- Drives one wrist motion of a paint robot, from a gearhead to a large wheel.
- Positions are measured from the gearhead's mounting face.
- Gearhead shaft: 14 mm with a 5 × 5 × 20 key, from a 17 mm shoulder at 7 mm to its end at 33.5 mm, where it has an M6 thread.
- Support bearing: 25 × 42 × 9 mm, at 31 to 40 mm.
- Wheel: 75 teeth, module 2, 20°, no profile shift, 92 mm from the pinion's axis, teeth from 43 to 57 mm.
- Torque: 26 N m peak, both ways, at up to 400 rpm.
- Fitting: the pinion goes in from behind with the motor, through the bearing's 42 mm seat.
- Greased and enclosed. Quantity: 300 a year.

The wheel and the 92 mm between axes leave 17 teeth. At 20° that is just enough to do without profile shift. The tips measure 38 mm and so pass the 42 mm seat on the way in.

At 26 N m the teeth carry 26 / 0.017 = 1.5 kN. Over 14 mm of width that is about 180 MPa at the root, well inside what case-hardened 16MnCr5 bears. The teeth are 16 mm wide, 1 mm more than the wheel's at each end, so small errors along the shaft cost no contact.

The bearing's seat is ground to 25.01 mm and ends 2 mm behind the teeth, which keeps the overhang short. Behind it the neck drops to 24.4 mm, so the bearing slides on freely until its seat.

The 14 mm bore stops at 34 mm, half a millimetre beyond the shaft's end. A screw and washer in the 19 mm counterbore therefore clamp the pinion against the shaft's shoulder. The key takes the torque.

The part in build123d (millimetres):

```python
"""Bend pinion. z runs forward along its axis; the gearhead's mounting face is at z = 165."""

import math
from collections import namedtuple
from build123d import *

EDGE = 0.5  # lead-in on turned edges and bored seats
BACKLASH = 0.12
Gear = namedtuple("Gear", "module teeth shift start end backlash", defaults=[BACKLASH])
WRIST_PINION_TEETH = 17
WHEELS = {"roll": Gear(2, 102, 0, 236, 252), "bend": Gear(2, 75, 0, 208, 222), "tool": Gear(2, 61, 0, 184, 198)}
GEARHEAD_SHAFT = 14
PINION_START = 172
PINION_STEP = 199
PINION_BEARING = (25, 42, 9)
Z = Vector(0, 0, 1)


def sin(angle):
    return math.sin(math.radians(angle))


def cos(angle):
    return math.cos(math.radians(angle))


def tan(angle):
    return math.tan(math.radians(angle))


def polar(radius, angle):
    return radius * cos(angle), radius * sin(angle)


def at_z(z, wire):
    return Plane.XY.offset(z) * wire


def block(x0, x1, y0, y1, z0, z1):
    return Solid.make_box(abs(x1 - x0), abs(y1 - y0), abs(z1 - z0), Plane((min(x0, x1), min(y0, y1), min(z0, z1))))


def stepped(z, *steps):
    """A turned side from z on: each step is a diameter and the z at which it ends."""
    points = []
    for d, end in steps:
        points += [(d / 2, z), (d / 2, end)]
        z = end
    return points


def section(outside, inside=(), edge=EDGE):
    """The closed half section of a turned piece, with its square outer corners broken."""
    points = [*outside, *(inside[::-1] if inside else [(0, outside[-1][1]), (0, outside[0][1])])]
    points = [Vector(*p) for k, p in enumerate(points) if math.dist(p, points[k - 1]) > 1e-6]
    broken = []
    for before, p, after in zip(points[-1:] + points, points, points[1:] + points[:1]):
        a, b = p - before, after - p
        square = p.X > (6 if a.Y < 0 or b.Y < 0 else 0) and a.normalized().cross(b.normalized()).Z > 0.999
        size = min(edge, 0.4 * a.length, 0.4 * b.length)
        broken += [p - a.normalized() * size, p + b.normalized() * size] if square else [p]
    return [(p.X, p.Y) for p in broken]


def revolved(points):
    with BuildPart() as part:
        with BuildSketch(Plane.XZ):
            Polygon(*points, align=None)
        revolve(axis=Axis.Z)
    return part.part


def tip_diameter(gear):
    return gear.module * (gear.teeth + 2 + 2 * gear.shift)


def tooth_gaps(gear):
    """What the hob takes from a blank: 20 degree involute teeth, one of them on +x."""
    pitch_r = gear.module * gear.teeth / 2
    base, tip, root = pitch_r * cos(20), tip_diameter(gear) / 2 + 0.1, pitch_r - gear.module * (1.25 - gear.shift)
    involute = lambda angle: math.degrees(math.tan(angle) - angle)
    thick = gear.module * (math.pi / 2 + 2 * gear.shift * tan(20)) - gear.backlash
    half = lambda r: math.degrees(thick / 2 / pitch_r) + involute(math.radians(20)) - involute(math.acos(min(base / r, 1)))
    low = max(base, root)
    radii, edges = (low, (low + tip) / 2, tip), []
    for k in range(gear.teeth):
        here, following = 360 * k / gear.teeth, 360 * (k + 1) / gear.teeth
        rising, falling = [polar(r, here - half(r)) for r in radii], [polar(r, here + half(r)) for r in radii[::-1]]
        floor = [falling[2], *([polar(root, here + half(low)), polar(root, following - half(low))] if base > root else []), polar(low, following - half(low))]
        edges += [Edge.make_three_point_arc(*rising), Edge.make_line(rising[2], falling[0]), Edge.make_three_point_arc(*falling)]
        edges += [Edge.make_line(p, q) for p, q in zip(floor, floor[1:])]
    return Solid.extrude(Face(at_z(gear.start, Wire.make_circle(tip + 2)), [at_z(gear.start, Wire(edges))]), Z * (gear.end - gear.start))


KEY_5 = (5, 5, 20)
KEYWAY_5 = 9.3


def pinion_seat(name):
    """Where a pinion's bearing starts and ends."""
    return WHEELS[name].start - 3 - PINION_BEARING[2], WHEELS[name].start - 3


PINION_JOURNAL = PINION_BEARING[0] + 0.01  # k5


def pinion_gear(name):
    return Gear(WHEELS[name].module, WRIST_PINION_TEETH, 0, WHEELS[name].start - 1, WHEELS[name].end + 1)


def pinion_section(name):
    gear, (start, end) = pinion_gear(name), pinion_seat(name)
    neck = stepped(PINION_START, (PINION_BEARING[0] - 0.6, start - 3)) if start > PINION_START else []
    inside = [(GEARHEAD_SHAFT, PINION_STEP)] + ([(19, gear.end)] if gear.end > PINION_STEP else [])
    return section([*neck, *stepped(start, (PINION_JOURNAL, end), (28, gear.start), (tip_diameter(gear), gear.end))], stepped(PINION_START, *inside))


name = "bend"

with BuildPart() as pinion:
    add(revolved(pinion_section(name)))
    add(tooth_gaps(pinion_gear(name)), mode=Mode.SUBTRACT)
    add(block(0, KEYWAY_5, -KEY_5[0] / 2, KEY_5[0] / 2, PINION_START, PINION_STEP), mode=Mode.SUBTRACT)

result = pinion.part
```
